- One of two long members that join the belly and deck plates of a drone and carry landing loads to batteries and payload.
- The plates' facing sides are 114 mm apart. All fixings are M6 on one straight line. From mid-length, in the belly: ±55, ±173, ±197, ±323.5 and ±396.5 mm. In the deck: ±55, ±193, ±270 and ±385 mm.
- Landing pushes up at ±360 mm with 4 kN. If one skid touches first, it pushes the near member up with 12 kN and pulls the far one down with 8 kN. Batteries (13.5 kg) and payload (25 kg) load each end at about ±190 mm, shared by the two members.
- A power unit 114 mm wide must slide through at mid-length, occupying 17 to 87 mm above the belly plate.
- Room beside the fixing line: 13 mm toward the batteries, 19 mm on the other side.
- The plates are closed from outside, with no access for a spanner within.
- 300 a year.

The room beside the fixings is lopsided, which suits a channel: its web stands 16 mm from the bolt line on the free side, and its 28 mm flanges reach 12 mm past the line toward the batteries. I laser-cut it from 2.28 mm 5052-H32, which folds to a 2.5 mm inside radius without cracking, and make it 816 mm long. Clinch nuts go into 8.7 mm holes in the flanges, since no spanner gets in; only the six bolts nearest the ends go into threaded end channels instead.

The loads are nearly symmetrical, so the web carries shear between 190 and 360 mm and very little in the middle. The middle can therefore have one long window, 140 by 82 mm with 16 mm corners, which passes the power unit with 13 mm to spare on each side. Beside it I lighten the web only with one round 70 mm hole each way, at ±135 mm. It leaves 22 mm of web above and below, and 30 mm next to the window. Further holes at ±230 and ±325 mm would leave 25 mm between neighbours. If the web carries the near member's 12 kN, those 25 mm would be sheared with about 195 MPa, and 5052-H32 breaks at about 140 MPa. Left whole there, the web sees about 46 MPa.

The flange alone is too weak for the landing gear: in a landing on one skid, 8 kN pulls on bolts that stand 16 mm from the web. The bolts are 11 mm from the bend, which makes 90 N m, and the 115 mm or so of flange that resists yields fully at 29 N m. So each end has a 100 mm long channel of 6061-T6, 8 mm thick, with 3 mm rounded outer corners, that fits inside between the flanges and is held to the web by eight 4.8 mm stainless blind rivets. That channel is a piece of its own, to be drawn separately: 109.2 mm high and 25.7 mm wide, with 4.9 mm rivet holes to match the web's. The bolts at ±323.5, ±396.5 and, in the deck, ±385 mm go through plain 6.6 mm holes into M6 threads in this piece. They stand 9.7 mm from the middle of its 8 mm web, so 8 kN bends its leg with 78 N m, or 73 MPa over the full length. The near member's 12 kN makes about 110 MPa, and 6061-T6 yields at about 240 MPa. That load puts 1.5 kN on each rivet, which holds about 4 kN. The rivets' heads go on the free side, where up to 2 mm of head has 3 mm of room. The two end channels weigh 0.6 kg together. A drop test must still decide on flange and web.

The model, in OpenSCAD, is the folded member alone, with the holes for nuts, rivets and the end channels' bolts:

```openscad
/* Keel. It lies along y, with y = 0 at mid-length. z = 0 is at mid-height, 57 mm above the belly plate.
The outside of the web lies at x = 0, and the flanges point toward -x, to the batteries.
An end channel, a piece of its own that isn't built here, is riveted into each end. */

$fn = 96;

SIDES = [-1, 1];
SHEET = 2.28;
BELLY_TOP = 866;
DECK_UNDER = 980;
KEEL_X = 123;
KEEL_BOLT_X = 107;
KEEL_FLANGE = 28;
KEEL_HALF = 408;
KEEL_BEND_R = 2.5;
KEEL_TOP_Y = [-385, -270, -55, 55, 270, 385];
KEEL_FOOT_Y = [-55, 55];
KEEL_WINDOWS = [[0, 140]];  // middle, length
KEEL_WINDOW_H = 82;
KEEL_WINDOW_R = 16;
KEEL_HOLE_D = 70;
KEEL_HOLE_Y = [135];  // one round lightening hole each way; further out the web carries the shear between gear and load
END_L = 100;  // length of the end channels
RIVET_HOLE_D = 4.9;
RIVET_Y = [322, 346, 370, 394];
RIVET_Z = [-30, 30];
M6_CLEAR = 6.6;
HOOP_Y = 360;
SADDLE_BOLT_Y = 36.5;
CANISTER_Y = 185;
BEAM_BOLT_Y = 12;
PACK_Y = 193;
CLINCH_HOLE_D = 8.7;  // an M6 clinch nut's hole

SADDLE_Y = [for (j = SIDES, k = SIDES) j * HOOP_Y + k * SADDLE_BOLT_Y];
BEAM_Y = [for (j = SIDES, k = SIDES) j * CANISTER_Y + k * BEAM_BOLT_Y];
PACK_SCREW_Y = [for (j = SIDES) j * PACK_Y];
KEEL_NUT_Y = [concat(SADDLE_Y, BEAM_Y, KEEL_FOOT_Y), concat(KEEL_TOP_Y, PACK_SCREW_Y)];  // in the lower and the upper flange
KEEL_H = DECK_UNDER - BELLY_TOP;
NUT_INSET = KEEL_X - KEEL_BOLT_X;
end_from = KEEL_HALF - END_L;  // bolts beyond this go into the end channels' threads

module rounded_rectangle(length, height, r) {
    offset(r = r) square([length - 2 * r, height - 2 * r], center = true);
}

module channel_profile() {
    intersection() {
        translate([-2 * KEEL_FLANGE, 0]) difference() {
            rounded_rectangle(4 * KEEL_FLANGE, KEEL_H, KEEL_BEND_R + SHEET);
            rounded_rectangle(4 * KEEL_FLANGE - 2 * SHEET, KEEL_H - 2 * SHEET, KEEL_BEND_R);
        }
        square([2 * KEEL_FLANGE, 2 * KEEL_H], center = true);
    }
}

module channel_windows() {
    for (w = KEEL_WINDOWS)
        translate([w[0], 0]) rounded_rectangle(w[1], KEEL_WINDOW_H, KEEL_WINDOW_R);
    for (i = SIDES, y = KEEL_HOLE_Y)
        translate([i * y, 0]) circle(d = KEEL_HOLE_D);
}

module sheet_hole(d) {
    cylinder(d = d, h = 2 * (SHEET + 1), center = true);
}

difference() {
    rotate([90, 0, 0])
        linear_extrude(2 * KEEL_HALF, center = true) channel_profile();

    rotate([90, 0, 90])
        linear_extrude(4 * SHEET, center = true) channel_windows();

    // bolts and clinch nuts in the flanges
    for (n = [0, 1], y = KEEL_NUT_Y[n])
        translate([-NUT_INSET, y, SIDES[n] * KEEL_H / 2])
            sheet_hole(abs(y) > end_from ? M6_CLEAR : CLINCH_HOLE_D);

    // rivets in the web
    for (j = SIDES, y = RIVET_Y, z = RIVET_Z)
        translate([0, j * y, z]) rotate([0, 90, 0]) sheet_hole(RIVET_HOLE_D);
}
```
